The servo's output: it takes the last mesh's torque and turns the horn. Datum: its axis and the wheel's underside, z up.

- Driving pinion: acetal, 7 teeth, module 0.4, pressure angle 22.5°, shift +0.3, tip radius 1.89, 6.0 away, z −0.2 to 3.35. Ratio 3.29.
- Sensor shaft from below: brass ø1.3 up to z 3.8, its top 2.8 flatted to 1.0 across. It must turn with you, without play.
- Nylon case: wall 4.97 from the axis, ceiling z 4.5, bearing bore ø4.93 from there to z 6.0. Stops hang from the ceiling to z 3.5, outside radius 3.05, faces 118° each side of mid travel; you must halt at 100°.
- Horn, above z 6.0: 25-tooth spline ø4.8, hub 2.5 deep, 1.7 thread-forming screw.

Stall torque 0.132 N m, also against the stops. Sizes in mm. 100,000 a year.

One acetal moulding carries wheel, journal, spline and stop, so no joint between them can slip or run out.

- Teeth: 23, and 3.3 mm wide. The 31 N at the tooth gives 56 MPa at its foot; acetal yields at 65.
- Stop: a lug 36° wide reaches 100° when its side meets a face at 118°. It stands on teeth that never mesh in this travel.
- Journal: ø4.85 mm, 0.08 mm under the bore. A ø5.8 mm collar below it stops 0.15 mm under the ceiling, so the case traps the gear.
- Shaft: the D-shaped bore is 0.04 mm tight and 3.8 mm deep, which removes play to the sensor. Its mouth is round, so the shaft centres before the flat engages.
- Horn: the spline ends 2.8 mm above the case, with a 1.2 mm pilot, 4 mm deep, for the screw.

A ring cored out from below keeps hub and rim from sinking as they cool.

The part in build123d (millimetres):

```python
"""Output gear."""

from math import atan, cos, degrees, hypot, pi, radians, sin, sqrt, tan
from build123d import *

INSIDE_R = 0.3
PLAY = 0.1
PRESS = 0.04
FINE_LEAD_IN = 0.1
TOWER_CEILING = 22.1
MESHES = [(0.2, 9, 47, 0.45, 1.16), (0.2, 13, 47, 0.35, 1.56), (0.3, 9, 31, 0.3, 1.73), (0.4, 7, 23, 0.3, 1.89)]
PRESSURE_ANGLE, WHEEL_TIP_R, BACKLASH = 22.5, 4.83, 0.03  # with the bearings' play, 1.9 degrees at the output
FLARE = 0.42  # in modules: how far a wheel's flank runs on below the pinion's reach before its root rounds
DECK = 13.6
GEAR_GAP = 0.2
END_PLAY = 0.15
WHEEL_1_T, WHEEL_2_T, WHEEL_3_T, OUTPUT_T = 0.8, 0.8, 1.6, 3.3
GEAR_1_Z = DECK + GEAR_GAP
GEAR_2_Z = GEAR_1_Z + WHEEL_1_T + GEAR_GAP
GEAR_3_Z = GEAR_2_Z + WHEEL_2_T + GEAR_GAP
OUTPUT_Z = GEAR_3_Z + WHEEL_3_T + GEAR_GAP
GATES, GATE_CIRCLE_R, DIMPLE_D, DIMPLE_DEPTH = 3, 3.3, 1.1, 0.1  # each wheel's pin gates break off in dimples
SPLINE_D, SPLINE_ROOT_D, SPLINE_TEETH, SPLINE_TOP = 4.8, 4.4, 25, 26.4  # 25T micro servo horn spline
SPLINE_CHAMFER = 0.3
HORN_PILOT_D, HORN_PILOT_DEPTH = 1.2, 4  # for a 1.7 mm thread-forming horn screw
JOURNAL_D = 4.85
JOURNAL_TOP = 23.5
THRUST_D = 5.8
HUB_D, RIM_D, WEB_T = 3.2, 5.3, 1.4
LUG_ANGLE = 36
LUG_R = 4.8
POT_SHAFT_D, POT_SHAFT_TOP, POT_FLAT, POT_FLAT_L = 1.3, 21.4, 1.0, 2.8
ON_BASE = (Align.CENTER, Align.CENTER, Align.MIN)
HANGING = (Align.CENTER, Align.CENTER, Align.MAX)


def level(z):
    return Plane.XY.offset(z)


def polar(radius, angle):
    return Vector(radius, 0).rotate(Axis.Z, angle)


def gear_outline(module, teeth, shift, tip, flare, reach=0.0):
    """Involute teeth with fully rounded, tangent roots. A tooth points along +x, so wheels of odd counts mesh as drawn.

    The involute begins at reach along the line of action from the base circle; under it the flank runs straight on by flare.
    """
    alpha, step = radians(PRESSURE_ANGLE), 360 / teeth
    base = module * teeth / 2 * cos(alpha)
    thickness = module * (pi / 2 + 2 * shift * tan(alpha)) - BACKLASH / 2
    half = thickness / (module * teeth) + tan(alpha) - alpha
    first, last = reach / base, sqrt(tip ** 2 - base ** 2) / base
    rolls = [sqrt(first ** 2 + (last ** 2 - first ** 2) * share) for share in (0, 0.1, 0.35, 0.65, 1)]

    def point(roll, side, turn):
        return polar(base * hypot(1, roll), turn + side * degrees(half - roll + atan(roll)))

    def heading(roll, side, turn):
        return polar(1, turn + side * degrees(half - roll))

    def foot(side, turn):
        return point(first, side, turn) - heading(first, side, turn) * flare

    with BuildSketch(mode=Mode.PRIVATE) as outline:
        with BuildLine():
            for turn in (k * step for k in range(teeth)):
                for side in (-1, 1):
                    Spline([point(roll, side, turn) for roll in rolls], tangents=[heading(roll, side, turn) for roll in (first, last)])
                    Line(foot(side, turn), point(first, side, turn))
                ThreePointArc(point(last, -1, turn), polar(tip, turn), point(last, 1, turn))
                TangentArc(foot(1, turn), foot(-1, turn + step), tangent=-heading(first, 1, turn))
        make_face()
    return outline.sketch


def wheel_outline(mesh):
    module, pinion, teeth, shift, pinion_tip = mesh
    alpha = radians(PRESSURE_ANGLE)
    reach = module * (pinion + teeth) / 2 * sin(alpha) - sqrt(pinion_tip ** 2 - (module * pinion / 2 * cos(alpha)) ** 2)
    return gear_outline(module, teeth, -shift, WHEEL_TIP_R, FLARE * module, reach)


def gate_dimples():
    """In a wheel's underside."""
    with BuildPart(mode=Mode.PRIVATE) as dimples:
        with PolarLocations(GATE_CIRCLE_R, GATES):
            Cone(DIMPLE_D / 2, DIMPLE_D / 2 - DIMPLE_DEPTH, DIMPLE_DEPTH, align=ON_BASE)
    return dimples.part


def sector(inner, outer, start, end):
    with BuildSketch(mode=Mode.PRIVATE) as outline:
        with BuildLine():
            for radius in (inner, outer):
                CenterArc((0, 0), radius, start, end - start)
            for angle in (start, end):
                Line(polar(inner, angle), polar(outer, angle))
        make_face()
    return outline.sketch


def keyed_bore():
    """Round at its mouth, with a ramp to the flat further in. Round and flat grip the shaft over their whole length."""
    radius, flat, depth = (POT_SHAFT_D - PRESS) / 2, POT_FLAT - (POT_SHAFT_D + PRESS) / 2, POT_SHAFT_TOP - OUTPUT_Z
    ramp = depth - POT_FLAT_L + PLAY
    with BuildPart() as bore:
        with BuildSketch(Plane.XZ):
            Polygon((0, 0), (radius + FINE_LEAD_IN, 0), (radius, FINE_LEAD_IN), (radius, depth), (0, depth), align=None)
        revolve(axis=Axis.Z)
        with BuildSketch(Plane.XZ):
            Polygon((flat + INSIDE_R, ramp), (POT_SHAFT_D, ramp), (POT_SHAFT_D, depth), (flat, depth), (flat, ramp + INSIDE_R), align=None)
        extrude(amount=POT_SHAFT_D, both=True, mode=Mode.SUBTRACT)
    return bore.part


thrust, journal, top = TOWER_CEILING - END_PLAY - OUTPUT_Z, JOURNAL_TOP - OUTPUT_Z, SPLINE_TOP - OUTPUT_Z
with BuildPart() as spline:
    step, flank_r = 180 / SPLINE_TEETH, (SPLINE_D + SPLINE_ROOT_D) / 4
    with BuildSketch(level(journal)):
        with BuildLine():
            for k in range(2 * SPLINE_TEETH):
                turn, radius = k * step, (SPLINE_D, SPLINE_ROOT_D)[k % 2] / 2
                ThreePointArc(polar(flank_r, turn - step / 2), polar(radius, turn), polar(flank_r, turn + step / 2))
        make_face()
    extrude(amount=top - journal)
    with Locations((0, 0, top)):
        Cone(SPLINE_D / 2 - SPLINE_CHAMFER + top, SPLINE_D / 2 - SPLINE_CHAMFER, top, align=HANGING, mode=Mode.INTERSECT)

with BuildPart() as gear:
    # Wheel, thrust collar and journal; the stop lug stands on the teeth that never mesh
    extrude(wheel_outline(MESHES[3]), OUTPUT_T, dir=(0, 0, 1))
    with BuildSketch():
        Circle(THRUST_D / 2)
        add(sector(JOURNAL_D / 2, LUG_R, -LUG_ANGLE / 2, LUG_ANGLE / 2))
    extrude(amount=thrust)
    with Locations((0, 0, thrust)):
        Cylinder(JOURNAL_D / 2, journal - thrust, align=ON_BASE)
    add(spline.part)
    with Locations((0, 0, top)):
        CounterSinkHole(HORN_PILOT_D / 2, HORN_PILOT_D / 2 + FINE_LEAD_IN, HORN_PILOT_DEPTH, 90)
    # Coring, and the bore for the potentiometer's shaft
    with BuildSketch():
        Circle(RIM_D / 2)
        Circle(HUB_D / 2, mode=Mode.SUBTRACT)
    extrude(amount=OUTPUT_T - WEB_T, mode=Mode.SUBTRACT)
    fillet(gear.edges().filter_by_position(Axis.Z, OUTPUT_T - WEB_T - 0.01, OUTPUT_T - WEB_T + 0.01), INSIDE_R)
    add([keyed_bore(), gate_dimples()], mode=Mode.SUBTRACT)

result = gear.part
```
